- Turns a reticle pod's latch from below: it carries two latch pins and is driven by a hand lever.
- Datum: key axis and pod seat; heights are below the seat.
- Deck well Ø35.5 mm; the hub's top face lies 0 to 0.3 mm down.
- Dry plastic bush, bore Ø25 mm, from 8.2 to 18.0 mm down. It takes thrust on both ends; end play 0.15 mm.
- Lever: 6 mm thick, drive hole 14.05 × 11.05 mm with its long side along the arm. It is clamped from below by a 3.5 mm washer and a countersunk M5 × 12 screw.
- Pins: Ø3.175 × 16 mm, on a 26.72 ±0.05 mm circle, tips 9.14 mm above the seat. Their line is 128° anticlockwise from the arm, seen from above.
- Worst torque: 8 N m, with a jammed latch.
- Clean room, no grease, 150 a year.

Every face that matters for running is round, so the hub is turned from 304 bar, with thrust face, journal and shoulder in one chucking. The mill then cuts the flats and drills the pin holes from them, which fixes the 128°.

The head is 35 mm across and 8 mm thick, its top 0.2 mm under the seat. The pin holes are 6.66 mm deep with flat floors. A 16 mm pin pressed to the floor therefore stands 9.14 mm above the seat, and 1.34 mm of steel keeps the thrust face unbroken.

The 24.9 mm journal is 9.95 mm long against the bush's 9.8 mm. Below it, a 14 mm spigot with flats 11 mm apart takes the lever's torque. Peak pressure on the flats is about 3 × 8000 / (2 × 5 × 4.33²) = 128 MPa, which 304 stands. The spigot is 5.5 mm long, 0.5 mm less than the lever's thickness, so the washer clamps the lever and not the hub.

The part in build123d (millimetres):

```python
"""Key hub. z = 0 is its top face, 0.2 mm below the pod seat; x runs along the lever's arm."""

from collections import namedtuple
from build123d import *

Thread = namedtuple("Thread", "d pitch tapped drilled")
LATCH_CIRCLE = 26.72
LATCH_H = 9.14
DECK_T = 15
CHAMFER, ROOT_R = 0.5, 0.4  # broken edges, which clear the radius in turned corners
HUB_D = 35
HUB_SINK = 0.2
HUB_EDGE = 0.3
HUB_T, BEARING_D, BEARING_PLAY, END_PLAY = 8, 25, 0.1, 0.15
SPIGOT_D, SPIGOT_FLATS, SPIGOT_L, HUB_THREAD = 14, 11, 5.5, Thread(5, 0.8, 10, 12.5)
LATCH_L, LATCH_HOLE, LATCH_MOUTH = 16, 3.15, 3.4
LATCH_DEPTH = LATCH_L - LATCH_H - HUB_SINK
FLANGE_T = 3
LEVER_ANGLE = -128
LEG_H = 13
PAD_T = 4
PAD_SINK = 2
Z_UNDER = LEG_H + PAD_T - PAD_SINK
Z_SEAT = Z_UNDER + DECK_T
Z_HUB = Z_SEAT - HUB_SINK
Z_BUSH = Z_UNDER - FLANGE_T
Z_SHOULDER = Z_BUSH - END_PLAY
SHOULDER = Z_HUB - Z_SHOULDER  # from the hub's face to the lever
HUB_L = SHOULDER + SPIGOT_L


def polar(radius, angle, aside=0):
    """The point at a radius and angle from the key's axis, moved aside anticlockwise."""
    return tuple(Vector(radius, aside).rotate(Axis.Z, angle))[:2]


LATCH_PINS = [polar(LATCH_CIRCLE / 2, angle - LEVER_ANGLE) for angle in (0, 180)]
DOWN = (Align.CENTER, Align.CENTER, Align.MAX)


def tapped_hole(thread):
    Hole(thread.d / 2, thread.tapped)
    Hole((thread.d - thread.pitch) / 2, thread.drilled)


def rim(builder, end):
    """The outer edges of the lowest (0) or highest (-1) face."""
    return builder.faces().sort_by(Axis.Z)[end].outer_wire().edges()


def circle(builder, d, z):
    """The round edge of that diameter at that height."""
    return builder.edges().filter_by(GeomType.CIRCLE).filter_by(lambda e: abs(2 * e.radius - d) + abs(e.arc_center.Z - z) < 0.001)


journal = BEARING_D - BEARING_PLAY
with BuildPart() as hub:
    Cylinder(HUB_D / 2, HUB_T, align=DOWN)
    chamfer(hub.edges().filter_by(GeomType.CIRCLE), HUB_EDGE)
    Cylinder(journal / 2, SHOULDER, align=DOWN)
    chamfer(rim(hub, 0), CHAMFER)
    Cylinder(SPIGOT_D / 2, HUB_L, align=DOWN)
    fillet(circle(hub, journal, -HUB_T) + circle(hub, SPIGOT_D, -SHOULDER), ROOT_R)
    # Two flats on the spigot, by which the lever turns the hub
    with BuildSketch(Plane.XY.offset(-SHOULDER)):
        Circle(HUB_D / 2)
        Rectangle(2 * HUB_D, SPIGOT_FLATS, mode=Mode.SUBTRACT)
    extrude(amount=-SPIGOT_L, mode=Mode.SUBTRACT)
    with Locations((0, 0, -HUB_L)):
        tapped_hole(HUB_THREAD)
    with Locations(*LATCH_PINS):
        CounterSinkHole(LATCH_HOLE / 2, LATCH_MOUTH / 2, LATCH_DEPTH, 90)

result = hub.part
```
